A thumb presses this part to work a small tactile switch inside a tester. Taking the top of the switch's housing as datum, a round stem of 3.5 mm diameter rises 3.5 mm and travels 0.25 mm at 1.6 N. The tester's wall lies between 0.9 and 2.3 mm above the datum and has a 7 mm hole centred on the stem. The part goes on from outside, after the tube has been closed round the switch, and nothing else keeps it there. It must stay on through a 1 m fall, pass a 50 N press to the stem, and remain below 9 mm, where a case lid begins. Dry use at -10 to 50 °C; 50,000 are made each year.

Only friction on the stem can hold it, and moulded diameters scatter too much for a plain press fit. I therefore use a socket of 3.7 mm, clear of the stem, with three ribs whose crests lie on 3.2 mm. Each bites 0.15 mm and crushes to suit the stem it meets. PA6 is tough enough for that, and the ribs are plain grooves in the core pin, so a two-plate injection mould does it. A tapered mouth of 4 mm finds the stem.

The outside is 6 mm across, which leaves 0.5 mm all round in the hole, so the part doesn't rub. The socket is 2.8 mm deep and its floor rests on the stem's top, where the thumb's force goes straight through. The foot then stands 0.7 mm above the housing, and 0.45 mm after the stroke, so it never bottoms before the switch closes. At 5 mm tall it ends 5.7 mm above the datum, well under the lid, with a 2 mm rounded edge for the thumb.

The model, in OpenSCAD:

```openscad
// Button. The solid's z = 0 is its foot, 0.7 mm above the top of the switch's housing.
//
// BUTTON_TOP, BUTTON_Z, BOARD_Z and BOARD_TOP are heights from the tester's axis, 4.7 mm below the housing's top.

$fn = 96;
eps = 0.01;

BUTTON_D = 6;
BUTTON_TOP = 10.4;
BUTTON_TAPER = 1;
BUTTON_FILLET = 2;
BOARD_Z = 0;
BOARD_T = 1.2;
SWITCH_H = 3.5;
PLUNGER_H = 3.5;
BUTTON_GAP = 0.7;
SOCKET_D = 3.7;
SOCKET_MOUTH = 4;
SOCKET_LEAD = 0.6;
GRIP_D = 3.2;
GRIP_RIB = 0.6;
BOARD_TOP = BOARD_Z + BOARD_T;
BUTTON_Z = BOARD_TOP + SWITCH_H + BUTTON_GAP;

module button() {
    h = BUTTON_TOP - BUTTON_Z;
    fillet_z = h - BUTTON_FILLET;
    fillet_x = BUTTON_D / 2 - fillet_z * tan(BUTTON_TAPER) - BUTTON_FILLET / cos(BUTTON_TAPER);
    steps = $fn / 4;

    rotate_extrude()
        polygon(concat(
            [[0, 0], [BUTTON_D / 2, 0]],
            [for (i = [0 : steps])
                let (a = BUTTON_TAPER + (90 - BUTTON_TAPER) * i / steps)
                [fillet_x + BUTTON_FILLET * cos(a), fillet_z + BUTTON_FILLET * sin(a)]],
            [[0, h]]
        ));
}

// three crush ribs grip the switch's 3.5 stem
rib_diagonal = GRIP_RIB * sqrt(2);

module ribs() {
    for (a = [0, 120, 240])
        rotate(a)
            translate([(GRIP_D + rib_diagonal) / 2, 0])
                circle(d = rib_diagonal, $fn = 4);
}

module socket() {
    translate([0, 0, -eps])
        linear_extrude(PLUNGER_H - BUTTON_GAP + eps)
            difference() {
                circle(d = SOCKET_D);
                ribs();
            }
}

module lead() {
    r_top = GRIP_D / 2 - 0.05;
    slope = (SOCKET_MOUTH / 2 - r_top) / SOCKET_LEAD;

    translate([0, 0, -eps])
        cylinder(h = SOCKET_LEAD + eps, r1 = SOCKET_MOUTH / 2 + eps * slope, r2 = r_top);
}

difference() {
    button();
    socket();
    lead();
}
```
